- Lifting propeller for a 35 g quadcopter, turning clockwise seen from above. Two a craft, 400,000 a year.
- Datum: top face of the motor can, on its axis.
- The plain 0.8 mm shaft stands 4.5 mm out. The pod's top is at 3.0 mm, with a 4.2 mm hole round the shaft.
- The nearest fuselage side is about 24 mm from the axis in plan.
- Hover: 8.75 gf at about 17,000 rpm, with 0.5 mN m.
- Full power: 15 gf at 22,500 rpm, with 0.85 mN m.
- It hits walls and fingers, and the owner replaces it by hand without tools or glue.
- The moulder can't fill edges finer than 0.2 mm. Nobody balances the parts.

PP bends in a knock where a stiffer plastic would chip, and one moulded piece needs no assembly. The radius is 23.25 mm, which just clears the fuselage. Two equal blades balance each other as moulded.

Each blade is about 9 mm wide at its broadest, and its pitch falls from 24° near the hub to about 14° at the tip. It is 0.8 mm thick over most of its length, with edges of about 0.2 mm, the finest that fill. At full speed a blade of roughly 0.1 g at 12 mm radius pulls 0.0001 x 2356² x 0.012 = 6.7 N. Over about 4 mm² at the root, that is under 2 MPa.

The 3.3 mm hub enters the pod's hole. Three flats in its bore grip the shaft with 0.08 mm of interference over about 3 mm.

The part in CadQuery (millimetres):

```python
"""Propeller CW. z runs up from the floor under the craft: the datum, the top of the motor can, is at z = 22.5."""

import math
import cadquery as cq

UP, DOWN = 1, -1
MOTOR_TOP = 22.5
SHAFT_D, SHAFT_OUT = 0.8, 4.5
PROP_R, HUB_D, HUB_TOP = 23.25, 3.3, 30.7
HUB_BOTTOM, HUB_GRIP = 23.5, 0.08  # on three lands; a ground core pin holds the bore to 0.03
HUB_SHOULDER, SPINNER_D = 29.1, 2.5
BLADE_PLAN = [(0.5, 0.7, 0), (5.2, 4.8, 6), (PROP_R, 2.8, 2.6), (PROP_R, -2.7, 2.6), (8.2, -4.6, 8), (0.5, -0.7, 0)]  # r, chordwise, corner radius
BLADE = [(0, 28.4, 25, 1.7, 4.4, -3.0), (4, 28.4, 24, 1.0, 4.6, -4.0), (8, 28.4, 21.5, 0.85, 4.6, -4.5), (12, 28.45, 19, 0.82, 4.15, -4.3), (16, 28.55, 17, 0.8, 3.7, -3.75),
         (19.5, 28.65, 15.7, 0.8, 3.3, -3.3), (21.8, 28.73, 14.8, 0.8, 2.9, -2.85), (23.4, 28.78, 14.2, 0.5, 2.3, -2.25)]
BLADE_NOSE, BLADE_TAIL = [(0, 0.12), (0.25, 0.53), (1, 0.88)], [(1.2, 0.88), (0.6, 0.59), (0, 0.15)]
BLADE_KNOTS = [0, 0.05, 0.14, 0.4, 0.83, 0.92, 1]  # one spacing for all sections keeps the loft smooth
BLADE_SPAN, BLADE_CAMBER = 5.5, 0.6


def tan(degrees):
    return math.tan(math.radians(degrees))


def three_lands(d, grip, z0, z1):
    """A bore for a shaft of d, which three flats grip."""
    plane = cq.Workplane("XY", origin=(0, 0, z0))
    lands = plane.polygon(3, 2 * (d - grip)).extrude(z1 - z0)  # a triangle is twice as wide over corners as over flats
    return plane.circle((d + grip) / 2).extrude(z1 - z0).intersect(lands)


def camber_line(z, pitch, c):
    """The height of a blade's middle line, c ahead of its axis."""
    return z + c * tan(pitch) - BLADE_CAMBER * (c / BLADE_SPAN) ** 2


def blade_section(r, z, pitch, thick, nose, tail):
    """The aerofoil across the blade at r: a round nose, thickest ahead of the middle, and a tapered tail."""
    stations = [*[(nose - c, share) for c, share in BLADE_NOSE], (nose + (tail - nose) * 0.4, 1), *[(tail + c, share) for c, share in BLADE_TAIL]]
    top, bottom = ([cq.Vector(r, c, camber_line(z, pitch, c) + side * thick * share / 2) for c, share in stations] for side in (UP, DOWN))
    return cq.Wire.assembleEdges([
        cq.Edge.makeSpline(top, parameters=BLADE_KNOTS),
        cq.Edge.makeLine(top[-1], bottom[-1]),
        cq.Edge.makeSpline(bottom, parameters=BLADE_KNOTS),
        cq.Edge.makeLine(bottom[0], top[0]),
    ])


hand = -1

plan = cq.Workplane("XY", origin=(0, 0, HUB_BOTTOM)).polyline([(r, c) for r, c, _ in BLADE_PLAN]).close().extrude(10)
for r, c, radius in BLADE_PLAN[1:-1]:
    plan = plan.edges(cq.selectors.NearestToPointSelector((r, c, HUB_BOTTOM + 5))).fillet(radius)
blade = cq.Workplane(obj=cq.Solid.makeLoft([blade_section(*row) for row in BLADE])).intersect(plan)

# the spinner's arc is level at the top
spinner = (SPINNER_D / 2, HUB_TOP - SPINNER_D / 2 + 0.1)
half_angle = math.atan2(HUB_TOP - spinner[1], spinner[0])
spinner_r = spinner[0] / math.sin(2 * half_angle)
spinner_mid = (spinner_r * math.sin(half_angle), HUB_TOP - spinner_r * (1 - math.cos(half_angle)))

prop = (
    cq.Workplane("XZ")
    .polyline([(0, HUB_BOTTOM + 0.6), (SHAFT_D / 2 + 0.3, HUB_BOTTOM), (HUB_D / 2 - 0.1, HUB_BOTTOM), (HUB_D / 2, BLADE[0][1]), (HUB_D / 2 - 0.05, HUB_SHOULDER), spinner])
    .threePointArc(spinner_mid, (0, HUB_TOP))
    .close()
    .revolve(360, (0, 0, 0), (0, 1, 0))
    .union(blade)
    .union(blade.rotate((0, 0, 0), (0, 0, 1), 180))
    .cut(three_lands(SHAFT_D, HUB_GRIP, HUB_BOTTOM, MOTOR_TOP + SHAFT_OUT))
)
if hand < 0:
    prop = prop.mirror("XZ")

result = prop
```
